Two equal wheels side by side guide a robot's rubber track round its front end. Design one of them.

The axle is 200 mm above the ground, and the track's inner face must leave the wheel's top at 310 mm. From the track's centreline, a row of rubber lugs 24 mm high fills 17.5 to 35.5 mm, and the track's edge is at 75 mm. The wheel runs between the two. On the hull's side, four M8 studs with their nuts reach up to 7 mm past the inner wheel's inboard face, 36 to 74 mm from its axle.

It turns on two sealed bearings, 20 × 42 × 12 mm, side by side; the first starts 2.5 mm inside the wheel's inboard face. Fixed spacers of 26 mm diameter reach in to the bearings' inner rings.

The track pulls with up to 3,840 N on the pair. When the machine pivots against a kerb, the lugs push one rim sideways with about 1,300 N. Stones and mud. We build 400 a year.

The heights give the diameter: 2 × (310 − 200) = 220 mm. A width of 32 mm fits the 39.5 mm lane with room for the lugs to wander.

Most of a wheel this size is air, so it is sand cast in A356. At 400 a year a pattern pays where a die would not. Faces have 2 degrees of draft and roots 3 mm fillets; only rim, faces and bearing seat are turned.

The sideways push decides the web. It is 8 mm thick, and since bending strength rises with the square of thickness, that is four times what 4 mm would give. Six 54 mm holes lighten it and let mud out, leaving bridges 12 mm wide. Those bridges are the place to watch in a kerb test. The web stands in the middle of the width, 12 mm inside each face, and so clears the studs by 5 mm.

The 53 mm hub leaves 5.5 mm of metal round the bearings. They press in against a shoulder, and a circlip in a 44.5 mm groove keeps them there. The 36 mm mouth clears the spacer.

The part in CadQuery (millimetres):

```python
"""Idler wheel. Its axle lies along Z, with z = 0 in the middle of its width; the inboard face is at z = -16."""

from math import radians, tan
import cadquery as cq

IDLER_D = 220
WHEEL_W = 32
RIM_T, HUB_D, CAST_DRAFT, CAST_FILLET = 4, 53, 2, 3
IDLER_WEB_T = 8  # takes the side push when the robot pivots against a kerb
WEB_HOLES = 6
IDLER_HOLE = (54, 66)
BEARING_6004 = (20, 42, 12, 27)  # bore, outside, width, inner ring
CLIP_42 = (44.5, 1.85, 1.75)
HUB_LIP, HUB_MOUTH, SEAT_PRESS = 2.5, 36, 0.02  # press in aluminium
LEAD = 0.5


def half_section(*points):
    """A closed (radius, z) outline, to be revolved about Z."""
    return cq.Workplane("XZ").polyline(points).close()


def wheel_section(diameter, hub_d, hub_l, web_t):
    """Rim, web and hub of a cast wheel about z = 0, with the foundry's draft."""
    lean, rim = tan(radians(CAST_DRAFT)), diameter / 2 - RIM_T
    high, hub, web = WHEEL_W / 2, hub_l / 2, web_t / 2
    roots = [(hub_d / 2 + (hub - web) * lean, web), (rim - (high - web) * lean, web)]
    top = [(0, hub), (hub_d / 2, hub), *roots, (rim, high), (diameter / 2 - 1, high), (diameter / 2, high - 1)]
    return half_section(*top, *[(r, -z) for r, z in top[::-1]])


def seat_outline(bearing, clip, start, mouth):
    """The bore for two bearings, a shoulder at start and a circlip, from the inboard face out."""
    seat, groove, end = (bearing[1] - SEAT_PRESS) / 2, clip[0] / 2, start + 2 * bearing[2]
    return [(mouth / 2, 0), (mouth / 2, start), (seat, start), (seat, end), (groove, end), (groove, end + clip[1]), (seat, end + clip[1]),
            (seat, WHEEL_W - LEAD), (seat + LEAD, WHEEL_W)]


diameter = IDLER_D
hole = IDLER_HOLE
web_t = IDLER_WEB_T

wheel = (
    wheel_section(diameter, HUB_D, WHEEL_W, web_t)
    .revolve(360, (0, 0, 0), (0, 1, 0))
    .edges("%CIRCLE")
    .filter(lambda e: abs(abs(e.Center().z) - web_t / 2) < 1e-3)
    .fillet(CAST_FILLET)
)

seat = [(r, z - WHEEL_W / 2) for r, z in seat_outline(BEARING_6004, CLIP_42, HUB_LIP, HUB_MOUTH)]
bore = half_section((0, -WHEEL_W / 2), *seat, (0, WHEEL_W / 2)).revolve(360, (0, 0, 0), (0, 1, 0))

web_holes = (
    cq.Workplane("XY")
    .polarArray(hole[1], 180 / WEB_HOLES, 360, WEB_HOLES)
    .circle(hole[0] / 2)
    .extrude(WHEEL_W / 2, both=True)
)

result = wheel.cut(bore).cut(web_holes)
```
